A laden boat is lifted with one hand by this part, which then folds flat to either side. Measure from the pivot's axis, which runs fore and aft, and from the front cheek's inner face. The pin is 4.98 mm thick; the cheeks stand 17.9 mm apart, of which a wave spring needs 0.8 mm. Their base lies 9.95 mm below the axis, and the deck 12.7 mm below. The base is 38 mm wide, and its edges stop the folded handle. The hand needs 45 mm above the deck. The lift is 105 N upward, 73.6 mm aft of the cheek's face. A separate cover, 2 mm thick, closes the grip's top and front; its two screw bosses, 4.6 mm thick, end 38.7 mm above the axis, 24.6 and 114.6 mm aft. Their 2.2 mm screws, with 4.2 mm heads, are driven from below. It is used wet, in all seasons, and 4,000 are made yearly.

One support and a lift 65 mm behind it make this a bent cantilever, so it is injection moulded in 30% glass-filled nylon.

The leg is 17.1 mm deep, which leaves the wave spring its 0.8 mm. It is a channel open aft, with walls of about 3 mm, and a 13 mm boss surrounds the pin's 5.15 mm bore. Its foot is rounded 8.5 mm below the axis, so it turns clear of the base.

The grip is 22 mm wide. Folded, it lies 1.7 mm above the deck; its underside gives the hand 47 mm when upright. It is a trough, which keeps the walls thin enough to mould. Four finger slots cross its floor. The first is the grip's weakest place: 105 N x 26 mm on two sides of 2.5 x 10.3 mm gives 31 MPa, against about 60 wet. Its corners lie on the stretched side. Sharp, they would more than double that and pass the 60, so the notches' corners in all four slots are rounded by 1 mm, which leaves about 53. The openings between the notches keep sharp upright corners, which cut up to 0.4 mm into the sides' thickness and are not in that sum. That needs a proof test. A fifth slot, 17 mm nearer the leg, would have a lever of 43 mm and bear 49 MPa, and over 80 at corners as round, so the floor is left whole there.

The model, in CadQuery:

```python
"""Handle, upright. x across, y aft from amidships, z up from the boat's keel: the pivot's axis lies at x = 0, z = 144.7, and the front cheek's inner face at y = -68.6."""

import math
import cadquery as cq

PIVOT_Z = 144.7
LEG_FRONT, LEG_BACK, LEG_HALF, GRIP_HALF, EDGE_R = -68.6, -51.5, 8.5, 11, 1.5
SEAM_Z, GRIP_Z, GRIP_TOP, GRIP_END = 177, 179.4, 194, 60
GRIP_SCREWS, GRIP_SEAT = (-44, 46), GRIP_Z + 2.2  # sunk into the grip's underside


def peg(start, end, d, draft=0):
    """A round of diameter d at start, narrowing towards end by the draft."""
    start = cq.Vector(*start)
    way = cq.Vector(*end) - start
    if not draft:
        return cq.Solid.makeCylinder(d / 2, way.Length, start, way)
    return cq.Solid.makeCone(d / 2, d / 2 - way.Length * math.tan(math.radians(draft)), way.Length, start, way)


def post(y, z0, z1, d, draft=0):
    return peg((0, y, z0), (0, y, z1), d, draft)


def across(side):
    """A side view (y, z) drawn out from x = -15 to 15."""
    return cq.Workplane("YZ", origin=(-15, 0, 0)).polyline(side).close().extrude(30)


def corner(y, z):
    return cq.selectors.NearestToPointSelector((0, y, z))


def handle_side(depth):
    """The grip seen from the side, less depth over its front and top."""
    heel = (GRIP_END - 5, GRIP_Z)
    brow = (LEG_FRONT + 1.6 + depth, GRIP_TOP - depth)
    side = [(LEG_FRONT + depth, SEAM_Z), (LEG_BACK, SEAM_Z), (LEG_BACK + 2.4, GRIP_Z), heel, (GRIP_END, GRIP_TOP - 1.4 - depth), brow]
    return across(side).edges(corner(*heel)).fillet(12).edges(corner(*brow)).fillet(16 - depth)


def width(half, z, draft):
    """All within half of the middle at height z, narrowing upwards by the draft."""
    top = GRIP_TOP + 1
    top_half = half - (top - z) * math.tan(math.radians(draft))
    return (
        cq.Workplane("XZ", origin=(0, 90, 0))
        .polyline([(-half, z), (half, z), (top_half, top), (-top_half, top)])
        .close()
        .extrude(180)
    )


def leg_front(depth):
    """The leg seen from the front: round about the pivot, and widening to the grip."""
    low = PIVOT_Z - LEG_HALF
    half = LEG_HALF - (GRIP_HALF - LEG_HALF) * LEG_HALF / (SEAM_Z - PIVOT_Z)
    points = [
        cq.Vector(-half + depth, low + depth),
        cq.Vector(half - depth, low + depth),
        cq.Vector(GRIP_HALF - depth, SEAM_Z - depth / 3),
        cq.Vector(-GRIP_HALF + depth, SEAM_Z - depth / 3),
    ]
    return cq.Sketch().face(cq.Wire.makePolygon(points, close=True)).vertices("<Y").fillet(8 - depth)


def finger_slots(half, reach, top):
    return (
        cq.Workplane("XY", origin=(0, 0, GRIP_Z - 1))
        .pushPoints([(0, y) for y in range(-15, 37, 17)])
        .rect(2 * half, 2 * reach)
        .extrude(top + 1, taper=8)
        .faces(">Z")
        .edges()
        .fillet(1)
    )


leg_back = cq.Workplane("XZ", origin=(0, LEG_BACK, 0))
handle = (
    leg_back.placeSketch(leg_front(0))
    .extrude(LEG_BACK - LEG_FRONT)
    .faces("|Y")
    .edges("not >Z")
    .fillet(EDGE_R)
)
hollow = leg_back.placeSketch(leg_front(2.8)).extrude(LEG_BACK - LEG_FRONT - 3, taper=0.6)
handle = handle.cut(hollow)  # open to the stern
handle = handle.union(peg((0, LEG_FRONT + 1, PIVOT_Z), (0, LEG_BACK, PIVOT_Z), 13, 0.6))
handle = handle.union(handle_side(2).intersect(width(GRIP_HALF, SEAM_Z, 1)))

trough = (
    across([(LEG_FRONT + 5, GRIP_Z + 2.2), (GRIP_END - 6.6, GRIP_Z + 2.2), (GRIP_END - 1.4, GRIP_TOP + 1), (LEG_FRONT + 4.5, GRIP_TOP + 1)])
    .edges(corner(GRIP_END - 6.6, GRIP_Z + 2.2))
    .fillet(9.8)
    .intersect(width(8.2, GRIP_Z, -1))
)
handle = handle.cut(trough)
for y in GRIP_SCREWS:
    handle = handle.union(post(y, GRIP_Z + 1, GRIP_SEAT + 1.8, 7.6, 1))

# Notched into both sides, and open through the floor within the notch's rounded ends.
# None lies near the leg, where the lift bends the grip most.
handle = handle.cut(finger_slots(9, 5, 2.6)).cut(finger_slots(14, 6, 1.8))
handle = handle.cut(peg((0, LEG_FRONT - 1, PIVOT_Z), (0, LEG_BACK + 1, PIVOT_Z), 5.15))
for y in GRIP_SCREWS:
    handle = handle.cut(post(y, GRIP_SEAT, GRIP_Z - 1, 4.6, -1)).cut(post(y, GRIP_Z, GRIP_SEAT + 3, 2.5))

result = handle
```
